The hub carries five wind turbine blades on a vertical shaft. Datum: the shaft's axis and its shoulder, z = 0, on which the hub sits.

Shaft: 17 mm seat with a 5 x 5 x 12 mm key, 3 mm deep in the shaft, centred at z = 7.5. A nut presses a 30 mm washer down at z = 15 with about 19 kN. A fixed housing ends at z = -2.

Blades: five flat arms lie on the hub's top, 72 degrees apart. In each, two steel tubes of 11.11 mm diameter stand 2.5 mm out below the arm, at radii 38 and 62, and should locate it. M6 screws come down through them, reaching 13.8 mm below the arm.

Loads: 748 N sideways at z = 35; 12 N m of braking, 26 N m for an instant; 2.6 kN outward from each blade at 950 rpm. Rain. 5,000 a year; keep it light.

A disc with one precise bore is a lathe job. In 6061-T6 it weighs 0.7 kg; steel would weigh 2.0. The alloy also stands rain bare.

The disc is 150 mm across, which leaves 7 mm of metal outside the outer counterbores, and 15 thick. The bore is 17 H7, cut in one chucking with the face that sits on the shoulder, so the blades run true. A broached keyway, 5 mm wide and 2.3 deep, takes the key. Its straight flank bears on 2 x 7 = 14 mm²: braking gives 12 / 0.0085 = 1.4 kN and 100 MPa. The 26 N m shock would give 220 MPa without the nut's friction, under the alloy's yield of about 275.

Each tube drops into a counterbore 11.3 mm wide and 2.5 deep, which locates the arm. Below it the M6 thread holds the screw over 11.3 mm, nearly two diameters. The five blades' pulls cancel in the disc.

The part in build123d (millimetres):

```python
"""Hub."""

from build123d import *

LEAD_IN = 0.5  # chamfer at both ends of the bore
HUB_KEY = (5, 12, 3, 2.3)
HUB_D = 150
HUB_T = 15
HUB_EDGE = 0.8
HUB_BORE = 17
SCREW_RADII = (38, 62)
SCREW_THREAD = 6
BLADES = 5
SLEEVE_SPIGOT, SLEEVE_SEAT_D = 2.5, 11.3  # it stands out under the arm, and locates the blade in a counterbore of the hub


def half_section(*corners):
    """A closed outline of (radius, height) corners on the XZ plane; a third number rounds its corner, or chamfers it if negative."""
    with BuildSketch(Plane.XZ) as section:
        with BuildLine():
            Polyline(*[corner[:2] for corner in corners], close=True)
        make_face()
        for r, z, size in (corner for corner in corners if len(corner) == 3):
            vertex = section.vertices().sort_by_distance((r, z))[0]
            if size > 0:
                fillet(vertex, size)
            else:
                chamfer(vertex, -size)
    return section.sketch


def screw_places():
    """Five radial pairs, the first along x."""
    return [Rot(0, 0, 360 / BLADES * k) * Pos(r, 0, 0) for k in range(BLADES) for r in SCREW_RADII]


side, _, _, keyway = HUB_KEY
section = half_section((HUB_BORE / 2, 0, -LEAD_IN), (HUB_D / 2, 0, -HUB_EDGE), (HUB_D / 2, HUB_T, -HUB_EDGE), (HUB_BORE / 2, HUB_T, -LEAD_IN))
with BuildPart() as hub:
    revolve(section, Axis.Z)
    Box(HUB_BORE / 2 + keyway, side, HUB_T, align=(Align.MIN, Align.CENTER, Align.MIN), mode=Mode.SUBTRACT)
    with Locations(*[Pos(0, 0, HUB_T) * place for place in screw_places()]):
        CounterBoreHole(SCREW_THREAD / 2, SLEEVE_SEAT_D / 2, SLEEVE_SPIGOT)

result = hub.part
```
